A slide is driven by an 8 x 1 stainless lead screw through two nuts, with a spring between them that removes the play. The first nut is fixed in the slide. Please design the second, which follows the screw but must not turn.

It moves in a 12 mm bore. Count from its end on the spring. The spring is 11.7 mm across, of 1.7 mm wire, and presses with 112 to 146 N. A 2 mm steel pin crosses the bore 5 mm along, its near side 5.5 mm from the screw's axis. In the shorter slides the bore ends at 10 mm. The threads' chance position can put the nut up to 0.3 mm nearer the spring or 0.7 mm further away, and wear adds to the latter. Greased, slow, frequent reversals. We use 20 a year.

The nut slides on a stainless screw under constant pressure, so it is phosphor bronze, turned from bar. Thread and outside are cut in one chucking, because an eccentric nut would jam in its bore. The outside is 11.96 mm and slides freely in the 12.

A length of 9 mm gives nine turns of thread. At its furthest the nut ends at 9.7 mm, still inside the bore.

A milled flat, 5.45 mm from the axis, runs along the pin and stops rotation. Its 0.05 mm of clearance at an edge 2.5 mm out allows about 1.2° of turn each way. At a reversal that is up to 2.4 / 360 x 1 = 0.007 mm along the screw, which the spring takes up.

The flat begins 3.2 mm from the spring end and leaves a full ring there for the spring to press on. From the pin's side at 4 mm that is 0.8 mm of room, enough for the 0.7 mm that the threads can ask. The pin's roundness adds about 0.15 mm for wear.

The part in build123d (millimetres):

```python
"""Preload nut."""

from build123d import *

LEAD_IN = 0.3
RUN_FIT = 0.04
SCREW_D = 8
NUT_D, NUT_L, NUT_FLAT, NUT_KEY_X, NUT_KEY_D = 12, 9, 5.5, 10, 2
NUT_FLOAT = 0.8  # from the key pin to the end of the preload nut's flat: room for any phase of the two nuts' threads, and for wear
SPRING_L = 10


def block(xs, ys, zs, mode=Mode.ADD):
    with Locations((sum(xs) / 2, sum(ys) / 2, sum(zs) / 2)):
        Box(abs(xs[1] - xs[0]), abs(ys[1] - ys[0]), abs(zs[1] - zs[0]), mode=mode)


def outline(corners, plane=Plane.XY):
    """A sketch through corners (x, y) or (x, y, radius)."""
    with BuildSketch(plane) as sketch:
        with BuildLine():
            Polyline(*[c[:2] for c in corners], close=True)
        make_face()
        for x, y, radius in (c for c in corners if len(c) > 2):
            fillet(sketch.vertices().sort_by_distance((x, y, 0))[0], radius)
    return sketch.sketch


def turned(corners):
    """The half section through corners (diameter, z), for a revolve about Z."""
    return outline([(c[0] / 2, *c[1:]) for c in corners], Plane.XZ)


def ring_section(bore, d, z0, z1, edge=LEAD_IN):
    inside = [(bore + 2 * edge, z1), (bore, z1 - edge), (bore, z0 + edge), (bore + 2 * edge, z0)] if bore else [(0, z1), (0, z0)]
    return turned([(d - 2 * edge, z0), (d, z0 + edge), (d, z1 - edge), (d - 2 * edge, z1), *inside])


with BuildPart() as nut:
    revolve(ring_section(SCREW_D, NUT_D - RUN_FIT, 0, NUT_L), Axis.Z)
    block((-NUT_D, NUT_D), (-NUT_D, 0.05 - NUT_FLAT), (NUT_KEY_X - NUT_KEY_D / 2 - SPRING_L / 2 - NUT_FLOAT, NUT_L), Mode.SUBTRACT)

result = nut.part
```
